Each eye of an animatronic face sits in a fork that a servo turns about an upright axis. Two forks are needed. Heights count from the top of the servo's horn.

- The fork lies on the horn, held by an M2 screw on the axis and another 7.5 mm behind it.
- The eye is a 40 mm ball on an M4 axle, 28.8 up. Nuts on the axle present two faces 45 apart for the fork to be clamped against.
- The eye goes in and out from behind as a finished unit.
- The fork turns 35° each way. A panel's back is 16.5 ahead of the axis, with a 45 mm hole centred on the axle's height.
- On one side, a post stands 31.5 from the axis.
- A stalled tilt link can pull the axle rearward with 19 N.

A square U would strike the panel: at 35° its lower front corner comes 18 mm forward, far below the hole. So the fork is a rounded V. Clamped to the eye, it rises from a short flat at 42° over a 10 mm radius, then turns upright over 22 mm. At full turn it passes through the hole, and clears the hole's rear edge by about 0.9 mm.

It is one band of galvanised steel, 12 x 0.8, cut flat by laser and rolled. A lug behind the flat takes the second screw, so the fork can't slip on the horn.

Each arm has a 4.3 mm slot, open to the rear, with a seat 1 mm lower at its end. The axle slides in and drops into the seat, and the nuts then clamp it there. Arms made 45 apart would match just what the eye measures over its nuts, and leave it no room to slide in. So the bend at each end of the flat is made 41° instead of 42°: each arm leans out by 1°, and stands about 0.4 clear of its nut until the nuts draw it in upright. The model shows the fork free, before the eye is clamped.

The 19 N pull twists the flat: 9.5 x 28.4 = 270 N mm a side, or about 105 MPa in shear. Holding the arms in bends it too, with about 100 N mm a side, or 80 MPa. Together they equal √(80² + 3 x 105²) = 199 MPa in tension. That is high but below yield for ordinary sheet of this grade. Two open holes perforate each side.

The model, in CadQuery:

```python
"""Yoke."""

import math
import cadquery as cq

PLY = 15
WALL_H = 60
SHELF_TOP = WALL_H + PLY
SEAT_DEEP = 1
SERVO_UP = 7
SERVO_DOWN = 17
COLLAR_H = 4.2
SPLINE_H = 3.2
COLLAR_TOP = SERVO_UP + COLLAR_H
SPLINE_TOP = COLLAR_TOP + SPLINE_H
CENTRE_CLEAR = 2.2
HORN_FLOOR = 0.8
HORN_RECESS = 1
HORN_TOP = SPLINE_TOP + HORN_FLOOR + HORN_RECESS
KEY_R = 7.5  # a screw through this hole of its horn keys each yoke
EYE_Z = 136
SLEEVE_L = 38.6
NUT_H = 3.2
BAND_W, BAND_T, BAND_HOLE, BAND_HOLES_A_SIDE, BAND_TIP, BAND_CLIP = 12, 0.8, 4.3, 3, 6, 2
YOKE_FLAT, YOKE_SLOPE, YOKE_KNEE_R, YOKE_ELBOW_R = 4, 42, 10, 22  # as clamped to the eye
YOKE_FREE = 1  # degrees that each arm stands open until the nuts draw it in, which leaves 0.4 a side as the eye goes in
SLOT_LIFT, SLOT_LEAD = 1, 1  # the axle goes in from behind through a slot in each arm, and drops into its seat
KEY_LUG_R = 3  # behind the band's middle
PAN_Z = SHELF_TOP - SEAT_DEEP + SERVO_DOWN
YOKE_Z = PAN_Z + HORN_TOP
YOKE_HALF = SLEEVE_L / 2 + NUT_H
_sin, _cos = math.sin(math.radians(YOKE_SLOPE)), math.cos(math.radians(YOKE_SLOPE))
YOKE_SLANT = (YOKE_HALF - YOKE_FLAT - YOKE_KNEE_R * _sin - YOKE_ELBOW_R * (1 - _sin)) / _cos
YOKE_ARM = EYE_Z - YOKE_Z - BAND_T - YOKE_KNEE_R * (1 - _cos) - YOKE_SLANT * _sin - YOKE_ELBOW_R * _cos
YOKE_EASED = math.radians(YOKE_FREE) * (YOKE_KNEE_R + BAND_T / 2)  # what the eased bend leaves straight, so that the band keeps its length
YOKE_RUNS = [YOKE_FLAT, (YOKE_SLOPE - YOKE_FREE, YOKE_KNEE_R), YOKE_SLANT + YOKE_EASED, (90 - YOKE_SLOPE, YOKE_ELBOW_R), YOKE_ARM + BAND_TIP]


def run_length(run, thickness):
    return math.radians(abs(run[0])) * (run[1] + thickness / 2) if isinstance(run, tuple) else run


def middle_line(start, runs, thickness):
    """The middle of a bent band in the XZ plane: it starts along +x, and a positive angle bends it up."""
    (x, z), way = start, 0
    line = cq.Workplane("XZ").moveTo(x, z)
    for run in runs:
        if isinstance(run, tuple):
            turned = way + math.radians(run[0])
            radius = math.copysign(run[1] + thickness / 2, run[0])
            x += radius * (math.sin(turned) - math.sin(way))
            z += radius * (math.cos(way) - math.cos(turned))
            line = line.tangentArcPoint((x, z), relative=False)
            way = turned
        else:
            x += run * math.cos(way)
            z += run * math.sin(way)
            line = line.lineTo(x, z)
    return line.wire().val()


def yoke_hole_pitch():
    return (sum(run_length(run, BAND_T) for run in YOKE_RUNS) - BAND_TIP) / BAND_HOLES_A_SIDE


line = middle_line((0, BAND_T / 2), YOKE_RUNS, BAND_T)
holes = [k * yoke_hole_pitch() / line.Length() for k in range(1, BAND_HOLES_A_SIDE)]
edge, sill = BAND_W / 2, SLOT_LIFT - BAND_HOLE / 2
seat = 1 - BAND_TIP / line.Length()  # where the axle rests, along the band


def across(at):
    """The plane of the band's face at this part of its length: x along +y, y along the band."""
    y_dir = cq.Vector(0, 1, 0)
    return cq.Plane(line.positionAt(at), y_dir, y_dir.cross(line.tangentAt(at)))


yoke = (
    cq.Workplane("YZ", origin=(0, 0, BAND_T / 2))
    .rect(BAND_W, BAND_T)
    .sweep(line)
    .faces(">Z")
    .edges("not |Y")
    .chamfer(BAND_CLIP)
)
for at in holes:
    yoke = yoke.cut(cq.Workplane(across(at)).circle(BAND_HOLE / 2).extrude(1.5 * BAND_T, both=True))

r = BAND_HOLE / 2
slot = (
    cq.Workplane(across(seat))
    .moveTo(0, sill + BAND_HOLE)
    .lineTo(edge, sill + BAND_HOLE)
    .lineTo(edge, sill - SLOT_LEAD)
    .lineTo(edge - SLOT_LEAD, sill)
    .lineTo(math.sqrt(r**2 - sill**2), sill)
    .threePointArc((0, -r), (-r, 0))
    .lineTo(-r, SLOT_LIFT)
    .threePointArc((-r * math.sqrt(0.5), SLOT_LIFT + r * math.sqrt(0.5)), (0, SLOT_LIFT + r))
    .close()
    .extrude(2 * BAND_T, both=True)
)
yoke = yoke.cut(slot).mirror("YZ", union=True)

lug = (
    cq.Workplane("XY")
    .center(0, KEY_R / 2)
    .slot2D(KEY_R + 2 * KEY_LUG_R, 2 * KEY_LUG_R, 90)
    .extrude(BAND_T)
)
yoke = (
    yoke.union(lug)
    .copyWorkplane(cq.Workplane("XY", origin=(0, 0, BAND_T)))
    .pushPoints([(0, 0), (0, KEY_R)])
    .hole(CENTRE_CLEAR)
)

result = yoke
```
